A nail nipper has two jaws that turn on a common screw and butt edge to edge; design the upper one. From the screw axis at the lap plane z = 0, x runs toward the tail and this jaw lies on the +y side. With the jaws shut, the opposing edge lies on y = 0 from x = −7, z = −4 to x = −22, z = −2.2, and its flat underside faces the toe. The other jaw has a 3.8 mm radius boss below z = 0 and a 5 mm radius clearance above it, in a head 9 mm thick. The screw has a 4.18 mm shank and a 5.5 mm head whose underside is at z = 3.5. At (16.5, 12) a 2.7 mm thick tongue of 3.5 mm end radius pushes outward through a 3.015 mm pin, and swings 30°. It belongs to a handle that turns on a second screw at (25, 0). The jaw is drawn as latched; each handle turns 0.25° further before the edges meet. A hard cut puts 0.8 kN on the pin and 0.9 kN at mid-edge. The jaw is steam sterilised and resharpened; 5,000 are needed yearly.

The edge must stay sharp through steam and honing, so I use 420 stainless at 52 HRC, forged, milled and ground.

Mid-edge lies 3.1 mm below the lap plane, so a cut pries the lap with 0.9 kN × 3.1 mm = 2.8 N·m. The boss therefore takes the full upper 4.5 mm at 4.7 mm radius, with a 1 mm radius at the lap's root and 1.5 mm front corners. The other jaw's small boss leaves room for that root.

A 28° bevel, 1.5 mm wide, backs the edge, and a hollow behind it, flat at 50° to the underside and with a 4 mm radius at its heel end, thins the blade. The land is only 0.05 mm high. Behind the heel the face stands back 0.3 mm, so only the edges meet.

The tail is sawn to a 2.8 mm fork with 3.1 mm cheeks, bored 3 mm so that they grip the pin. The screw's head sits in a 5.7 mm recess.

The model, in CadQuery:

```python
"""Far jaw."""

from math import asin, cos, degrees, hypot, radians, sin, sqrt

import cadquery as cq


def turned(point, angle):
    a = radians(angle)
    return cq.Vector(point.x * cos(a) - point.y * sin(a), point.x * sin(a) + point.y * cos(a))


def polar(radius, angle):
    return turned(cq.Vector(radius, 0), angle)


THICK = 9
SCREW_SPAN = 25
BOSS_R, KNUCKLE_R = 4.7, 3.5
SEAM = 0.1  # the room below the lap is so much larger in radius than the boss above
NOTCH_R = 1.1  # inside corners are round
JAW_LINK = cq.Vector(16.5, 12)  # link pin, from the jaws' screw
HANDLE_LINK = JAW_LINK - cq.Vector(SCREW_SPAN, 0)
SQUEEZE = -0.5
LINK_R = hypot(JAW_LINK.x, JAW_LINK.y)
JAW_SHUT = degrees(asin(JAW_LINK.y / LINK_R) - asin(turned(HANDLE_LINK, SQUEEZE / 2).y / LINK_R))
SLOT = 2.8
FLOOR, FLOOR_ANGLE = 3.8, 155  # distance and direction from the link pin to the floor of the slit
FORK_SLITS = [(JAW_LINK + polar(FLOOR, FLOOR_ANGLE), FLOOR_ANGLE, SLOT), (cq.Vector(18.6, 16), 125, SLOT)]  # the second runs on along the tail
SAW_D, SAW_RUN = 32, 17  # slitting saw, and the straight length of its cuts
PIN_D = 3
ROOT_R = 1  # the jaw's lap is rounded at the root
BLEND_R = 1.5  # front corners of the far jaw's boss and room, where a cut strains it most; round
TIP_X, HEEL_X = -22, -7  # ends of the cutting edge
HEEL_GAP, RELIEF = 0.005, 0.3  # each heel stands back so far, and the face behind it
TIP, HEEL = (turned(cq.Vector(*at), JAW_SHUT) for at in ((TIP_X, 0), (HEEL_X, HEEL_GAP)))
BLADE_BACK = [(TIP.x, 1), (-12, 6.6), (0, 8)]  # before it is rounded
TAIL_BACK = [BLADE_BACK[-1], (7, 12.2), (13.2, 17.2)]
WAIST_R, BACK_R = 15, 1
TAIL_INNER = [(14.3, 6.8), (1, RELIEF), (HEEL_X + 1.5 * RELIEF, RELIEF)]
BLADE_ROWS = [
    (TIP.x, 0.45, -2.25, -1.95, 0.1, 0.5),
    (-21, 1.55, -2.38, -1.58, 0.25, 1.2),
    (-19, 3.05, -2.65, -0.8, 0.45, 2.6),
    (-15.5, 4.9, -3.1, 0.55, 0.7, 5),
    (-11, 6.55, -3.7, 2.15, 0.9, 9),
    (-6.5, 7.5, -4.3, 3.6, 1.05, 14),
    (-2, 8.1, -4.9, 5, 1.2, 20),
    (2.5, 10.4, -5.5, 6.3, 1.3, 26),
]
RAKE, HEEL_Z = 7, -4  # the edge rises toward the tip
BLADE = cq.Location((HEEL_X, 0, HEEL_Z), (0, 1, 0), RAKE)
EDGE_ANGLE, LAND = 28, 0.05  # angle of the bevel, and height of the ground lands that butt
BEVEL_W = 1.5
HOLLOW_ANGLE, HOLLOW_SWEEP, HOLLOW_R = 50, 12, 4
RUN_OUT = 2.35  # over this length the bevel narrows into the round end of the hollow
BEVEL = BLADE * cq.Location((0, (TIP.y + HEEL.y) / 2, LAND), (1, 0, 0), EDGE_ANGLE)
HOLLOW = (
    BEVEL
    * cq.Location((-RUN_OUT, BEVEL_W, 0), (1, 0, 0), HOLLOW_ANGLE - EDGE_ANGLE)
    * cq.Location((0, 0, 0), (0, 0, 1), HOLLOW_SWEEP)
)
HEAD_H = 1
RECESS_D = 5.7
PIVOT_D = 4.2
HEAD_PLAY = 0.01  # the play as set
HEAD_Z = THICK / 2 - HEAD_H
RECESS_Z = HEAD_Z - HEAD_PLAY


def above(place):
    """All the space over the XY plane of that location."""
    size = 10 * THICK
    return cq.Workplane().box(size, size, size, centered=(True, True, False)).val().moved(place)


def slit(middle, angle, width):
    """What the saw takes out: its floor passes through middle, square to that angle."""
    return (
        cq.Workplane(origin=(middle - polar(SAW_D / 2, angle)).toTuple())
        .slot2D(SAW_RUN + SAW_D, SAW_D, angle - 90)
        .extrude(width / 2, both=True)
    )


def lap_root(boss, room, radius):
    """The fillet between a lap's face and the wall of its room."""
    zone = 2 * BOSS_R + 3 * NOTCH_R
    reach = 0.6 * zone
    return (
        cq.Workplane()
        .circle(zone)
        .extrude(radius)
        .union(room.intersect(cq.Workplane().box(zone, zone, 4 * radius)))
        .edges(cq.selectors.BoxSelector((-reach, -reach, -radius), (reach, reach, radius), boundingbox=True))
        .fillet(radius)
        .intersect(boss.translate((0, 0, -THICK / 2)))
    )


def half_lap(plan, boss_r, room_r, corner_r, root_r):
    """A lever of that outline: one half carries the boss, the other has room for its partner's."""
    # the seam of the round is turned into the lever
    disc = cq.Workplane().circle(boss_r).extrude(THICK / 2).rotate((0, 0, 0), (0, 0, 1), 90)
    boss = plan.union(disc)
    for x, radius in ((-boss_r, corner_r), (boss_r, NOTCH_R)):
        boss = boss.edges("|Z").edges(cq.selectors.NearestToPointSelector((x, 0, THICK / 4))).fillet(radius)
    room = (
        plan.translate((0, 0, -THICK / 2))
        .cut(cq.Workplane().circle(room_r).extrude(THICK, both=True))
        .edges("|Z")
        .edges(cq.selectors.NearestToPointSelector((-room_r, 0, -THICK / 4)))
        .fillet(corner_r)
    )
    return (
        boss.union(room)
        .union(lap_root(boss, room, root_r))
        .faces(">Z")
        .workplane(origin=(0, 0, THICK / 2))
        .cboreHole(PIVOT_D, RECESS_D, THICK / 2 - RECESS_Z)
    )


def jaw_plan():
    """The outline of the jaw, half as thick as the lever."""
    knuckle = [JAW_LINK + (cq.Vector(*at) - JAW_LINK).normalized() * KNUCKLE_R for at in (TAIL_BACK[-1], TAIL_INNER[0])]
    outline = (
        cq.Workplane()
        .moveTo(*BLADE_BACK[0])
        .threePointArc(*BLADE_BACK[1:])
        .threePointArc(*TAIL_BACK[1:])
        .lineTo(knuckle[0].x, knuckle[0].y)
        .threePointArc((JAW_LINK.x + KNUCKLE_R, JAW_LINK.y), (knuckle[1].x, knuckle[1].y))
        .polyline([*TAIL_INNER, (HEEL.x, HEEL.y), (TIP.x, TIP.y)], includeCurrent=True)
        .close()
        .val()
    )
    waist = cq.Vector(*TAIL_BACK[0])
    outline = outline.fillet2D(WAIST_R, [min(outline.Vertices(), key=lambda v: (v.Center() - waist).Length)])
    corners = [v for v in outline.Vertices() if abs((v.Center() - JAW_LINK).Length - KNUCKLE_R) < 1e-4]
    outline = outline.fillet2D(NOTCH_R, corners)
    return cq.Workplane(obj=outline).toPending().extrude(THICK / 2)


def crowned(x, inner, back, low, top, edge_r, crown_r):
    """A section of a blade, with a convex back and round edges."""
    half = (top - low) / 2
    centre = back - crown_r
    z = half - edge_r
    reach = sqrt((crown_r - edge_r) ** 2 - z**2)
    y = centre + reach
    grow = crown_r / (crown_r - edge_r)
    crown_y, crown_z = centre + reach * grow, z * grow  # where the crown runs into the round edge
    return (
        cq.Workplane("YZ", origin=(x, 0, (low + top) / 2))
        .moveTo(inner + edge_r, -half)
        .lineTo(y, -half)
        .tangentArcPoint((crown_y, -crown_z), relative=False)
        .threePointArc((back, 0), (crown_y, crown_z))
        .tangentArcPoint((y, half), relative=False)
        .lineTo(inner + edge_r, half)
        .tangentArcPoint((inner, z), relative=False)
        .lineTo(inner, -z)
        .tangentArcPoint((inner + edge_r, -half), relative=False)
        .close()
        .val()
    )


def blade_body():
    return cq.Solid.makeLoft([crowned(x, -THICK, *row) for x, *row in BLADE_ROWS])


hollow = (
    cq.Workplane(origin=(HOLLOW_R - 3 * THICK, 0, 0))
    .box(3 * THICK, 4 * THICK, 2 * THICK, centered=(False, True, False))
    .edges("|Y")
    .fillet(HOLLOW_R)
)
hollow = cq.Workplane(obj=hollow.val().moved(HOLLOW)).intersect(above(BEVEL))

waste = (
    cq.Workplane(origin=(BLADE_ROWS[-1][0] - 3 * THICK, 0, 0))
    .box(3 * THICK, 3 * THICK, 2 * THICK, centered=(False, True, True))
    .cut(blade_body())
)

piece = half_lap(jaw_plan(), BOSS_R, BOSS_R + SEAM, BLEND_R, ROOT_R)
piece = piece.edges("%CIRCLE").filter(lambda e: e.radius() > 2 * BOSS_R).fillet(BACK_R)
piece = piece.cut(waste)
for cut in FORK_SLITS:
    piece = piece.cut(slit(*cut))
piece = piece.cut(cq.Workplane(origin=JAW_LINK.toTuple()).circle(PIN_D / 2).extrude(THICK, both=True))
piece = piece.cut(hollow)

result = piece.intersect(above(BLADE))
```
